Under each wing of a survey drone a 20 mm square carbon boom carries two lift rotors, and this part ties the boom to the wing's rear spar. Measured from the boom's axis, the spar is a 10 mm tube that crosses at right angles 15.5 mm above. An M3 bolt runs parallel to it, 5 mm below the axis, through a spacer in the boom. The wing's upper surface slopes from 26.8 mm above the axis, 11 mm ahead of the spar, to 23.6 mm the same distance behind it, and must stay unbroken. With one rotor at full throttle and the other idle, the joint sees up to 160 N upward or 150 N downward. It lives outdoors from -20 to 55 °C. Two per aircraft make 2,000 a year.

A U-shaped strap does it: two cheeks beside the boom that reach up to the spar, joined under the boom. Glass-filled nylon is stiff enough with thin walls, and injection moulding gives both cheeks at once.

The part is 22 mm long with 2.5 mm walls at its front end. They thin slightly toward the rear, because the tool draws along the boom. The 20 mm slot leaves room for glue only.

The cheeks end 24 mm above the axis in front and 20.9 mm behind, which keeps nearly 3 mm of wing over them. That leaves only 1.9 mm above the 10.1 mm spar hole. Upward load bears on the deep material below the spar. A downward 150 N puts 75 N on each thin bridge: 75 x 10.1 / 8 = 95 N mm, about 72 MPa. Damp PA6-GF30 bears about 100 at room temperature and less at 55 °C, so the glue round the spar has to share the load.

A 3.2 mm hole takes the bolt.

CAD program (CadQuery, mm):

```python
"""Middle saddle."""

import math
import cadquery as cq

ROOT_FOIL = (0, 293, 129, 114, 31, 10, 3)
SPARS = [(72, 136, 12, 660), (170, 132.5, 10, 480)]
SLIP = 0.1
BOOM_Z = 117
TUBE = 20
SADDLE_X = (SPARS[0][0], SPARS[1][0], 216)
SADDLE_LONG = 22
SADDLE_WALL = 2.5
SADDLE_BOLT_Z = 112
SADDLE_SUNK = 3  # the middle saddle, on the rear spar, ends under the skin


def foil_height(row, x, face):
    """Height of a section's upper (1) or lower (-1) face, or of its camber line (0), at X."""
    _, lead, trail, lead_z, trail_z, thick, camber, edge = row
    t = min(max((x - lead) / (trail - lead), 0), 1)
    half = 5 * (thick - 0.3 * edge) * (0.2969 * t ** 0.5 - 0.126 * t - 0.3516 * t ** 2 + 0.2843 * t ** 3 - 0.1036 * t ** 4) + edge * t / 2
    return lead_z + (trail_z - lead_z) * t + camber * 4 * t * (1 - t) * (1.1 - 0.2 * t) + face * half


def root_height(x, face, foil=ROOT_FOIL):
    return foil_height((0, *foil), x, face)


def saddle_tops(x):
    """Heights of a saddle's front and rear corner."""
    return [root_height(x + s * SADDLE_LONG / 2, 1) + (-SADDLE_SUNK if x == SPARS[1][0] else 0.1) for s in (-1, 1)]


def saddle_end(x):
    """The end at which a saddle is tallest and thickest."""
    return math.copysign(SADDLE_LONG / 2, root_height(x + 1, 1) - root_height(x - 1, 1))


def saddle_outline(inset):
    """The U of cheeks and strap, as (y, z) points, with its walls thinned by the inset on both sides."""
    half = TUBE / 2 + 0.02 + inset
    out = TUBE / 2 + 0.02 + SADDLE_WALL - inset
    return [(-out, -out), (out, -out), (out, 40), (half, 40), (half, -half), (-half, -half), (-half, 40), (-out, 40)]


def make_saddle(x):
    """Two cheeks that reach up into the wing, and a strap under the boom; about the boom's axis."""
    rise = saddle_end(x)
    tops = [z - BOOM_Z for z in saddle_tops(x)]
    draft = SADDLE_LONG * math.tan(math.radians(0.55))
    above = (
        cq.Workplane("XZ")
        .polyline([(-SADDLE_LONG / 2, tops[0]), (SADDLE_LONG / 2, tops[1]), (SADDLE_LONG / 2, 45), (-SADDLE_LONG / 2, 45)])
        .close()
        .extrude(20, both=True)
    )
    return (
        cq.Workplane("YZ", origin=(rise, 0, 0))
        .polyline(saddle_outline(0)).close()
        .workplane(offset=-2 * rise)
        .polyline(saddle_outline(draft)).close()
        .loft(ruled=True)
        .cut(above)
    )


def saddle_holes(x):
    return [(SADDLE_BOLT_Z - BOOM_Z, 3.2)] + [(z - BOOM_Z, d + SLIP) for spar_x, z, d, _ in SPARS if spar_x == x]


x = SADDLE_X[1]

result = make_saddle(x)
for z, d in saddle_holes(x):
    result = result.cut(cq.Workplane("XZ").center(0, z).circle(d / 2).extrude(20, both=True))
```
